- The motor side of a spring clutch that lets a gripper's motor run on when the fingers are blocked.
- Datum: the collar of the motor's shaft, z = 0, on the axis.
- Shaft: 21-tooth spline, 4.8 mm across, 3 mm long.
- An M2 screw along the axis clamps a 3.95 mm sleeve on this plate, its foot at z = 5.
- The other plate lies on this one's face at z = 6.
- Between them a 5 mm coil spring lies half in each, on an 11 mm radius over 310 degrees. It pushes on its ends with 13 to 22 N, and must stay in this plate when the other is lifted.
- Two 5 x 2 mm magnets in the gap between the spring's ends, one in each plate with unlike poles facing, hold the plates together; both plates are aluminium.
- Torque: up to 0.24 N m.
- Outside diameter at most 34 mm, for a bolt's end nearby.
- 2,000 a year; greased.

Hub, disc and bore share one axis, so this is a turned part in 6061-T6. The spring's channel and the magnet's pocket are milled, the spline is broached, and the whole is nickel-plated against the rubbing spring.

The channel is 2.7 mm deep. That is more than half the 5 mm coil, so the walls hold the spring at its widest, also with the other plate lifted. The margin is only 0.2 mm, and is to be tested. In a 3.5 mm disc it leaves a floor of 0.8 mm, which only has to carry the spring, not its thrust. The thrust goes into the square end walls, whose corners are relieved sideways so that the spring sits flat.

At 31 mm diameter the rim outside the channel is 1.8 mm thick, and 1 mm at these corner reliefs.

The hub is 10 mm across and 2.5 mm high. Behind the spline's chip room, 1.2 mm of metal remains under the sleeve. The screw clamps sleeve and plate to the shaft through it.

CAD program (FreeCAD, mm):

```python
"""Clutch drive plate."""

import FreeCAD as App
import Part
from FreeCAD import Vector
from math import atan2, cos, degrees, hypot, radians, sin

LEAD_IN = 0.3
SPLINE_TOOTH = 0.25
SMALL_SPLINE = (4.8, 21, 3)
SOCKET_EXTRA, CHIP_ROOM = 0.2, 0.6  # beyond the spline's end
SPLINE_PLAY = 0.02  # on the diameter, of which the coat takes half: a push fit
PIVOT_D = 4
CLUTCH_D, CLUTCH_T, CLUTCH_HUB_D, CLUTCH_HUB_L = 31, 3.5, 10, 2.5
SPRING_R = 11
SPRING_ARC = 310
CHANNEL_W, CHANNEL_DEPTH, CHANNEL_RELIEF_D = 5.4, 2.7, 1.6  # deeper than half the coil, which keeps it in the drive plate
MAGNET_D, MAGNET_T, MAGNET_PLAY = 5, 2, 0.1  # between the channel's ends
CLUTCH_SEAT = 5
CLUTCH_SLEEVE_BORE_D = 2.2


def polar(r, angle):
    return Vector(r * cos(radians(angle)), r * sin(radians(angle)), 0)


def spline_points(spline, play=0):
    d, teeth, _ = spline
    return [polar((d + play) / 2 - SPLINE_TOOTH * (k % 2), k * 180 / teeth) for k in range(2 * teeth)]


def spline_pilot(spline):
    """The drilled hole that the spline is broached into."""
    return round(spline[0] - 2 * SPLINE_TOOTH, 1)


def make_spline_socket(spline):
    """The room that a servo's spline takes in a hub, with a lead-in at its mouth and chip room behind it."""
    mouth, pilot = spline[0] + LEAD_IN, spline_pilot(spline)
    points = spline_points(spline, SPLINE_PLAY)
    profile = Part.Face(Part.makePolygon(points + points[:1]))
    socket = profile.extrude(Vector(0, 0, spline[2] + SOCKET_EXTRA))
    socket = socket.fuse(Part.makeCylinder(pilot / 2, spline[2] + SOCKET_EXTRA + CHIP_ROOM))
    socket = socket.fuse(Part.makeCone(mouth / 2, pilot / 4, mouth / 2 - pilot / 4))
    return socket.removeSplitter()


def spring_channel(arc):
    """Square ends for the spring; the corners are relieved sideways."""
    start, end = 90 - arc / 2, 90 + arc / 2
    relief = CHANNEL_RELIEF_D / 2
    sides = []
    for way in (-1, 1):
        r = SPRING_R + way * CHANNEL_W / 2
        turn = degrees(atan2(relief, r))  # from the end wall to the relief's centre
        tip = hypot(r, relief) + way * relief
        sides.append([
            Part.Arc(polar(r, start), polar(tip, start + turn), polar(r, start + 2 * turn)).toShape(),
            Part.Arc(polar(r, start + 2 * turn), polar(r, 90), polar(r, end - 2 * turn)).toShape(),
            Part.Arc(polar(r, end - 2 * turn), polar(tip, end - turn), polar(r, end)).toShape(),
        ])
    inner, outer = sides
    first, last = [
        Part.LineSegment(polar(SPRING_R - CHANNEL_W / 2, angle), polar(SPRING_R + CHANNEL_W / 2, angle)).toShape()
        for angle in (start, end)
    ]
    return Part.Face(Part.Wire(outer + [last] + inner[::-1] + [first]))


def make_clutch_disc(face, way, arc):
    """A clutch plate whose working face lies at the height face, with its body above (1) or below (-1)."""
    up = Vector(0, 0, way)
    plate = Part.makeCylinder(CLUTCH_D / 2, CLUTCH_T, Vector(0, 0, face), up)
    plate = plate.makeChamfer(LEAD_IN, [e for e in plate.Edges if isinstance(e.Curve, Part.Circle)])
    channel = spring_channel(arc).translated(Vector(0, 0, face))
    plate = plate.cut(channel.extrude(up * CHANNEL_DEPTH))
    magnet = Part.makeCylinder((MAGNET_D + MAGNET_PLAY) / 2, MAGNET_T + MAGNET_PLAY, Vector(0, -SPRING_R, face), up)
    return plate.cut(magnet)


top = CLUTCH_HUB_L + CLUTCH_T
disc, socket = make_clutch_disc(top, -1, SPRING_ARC), make_spline_socket(SMALL_SPLINE)
plate = disc.fuse(Part.makeCylinder(CLUTCH_HUB_D / 2, CLUTCH_HUB_L)).removeSplitter()
plate = plate.cut(socket)
plate = plate.cut(Part.makeCylinder(CLUTCH_SLEEVE_BORE_D / 2, top))
plate = plate.cut(Part.makeCylinder(PIVOT_D / 2, top - CLUTCH_SEAT, Vector(0, 0, CLUTCH_SEAT)))

result = plate.removeSplitter()
Part.show(result)
```
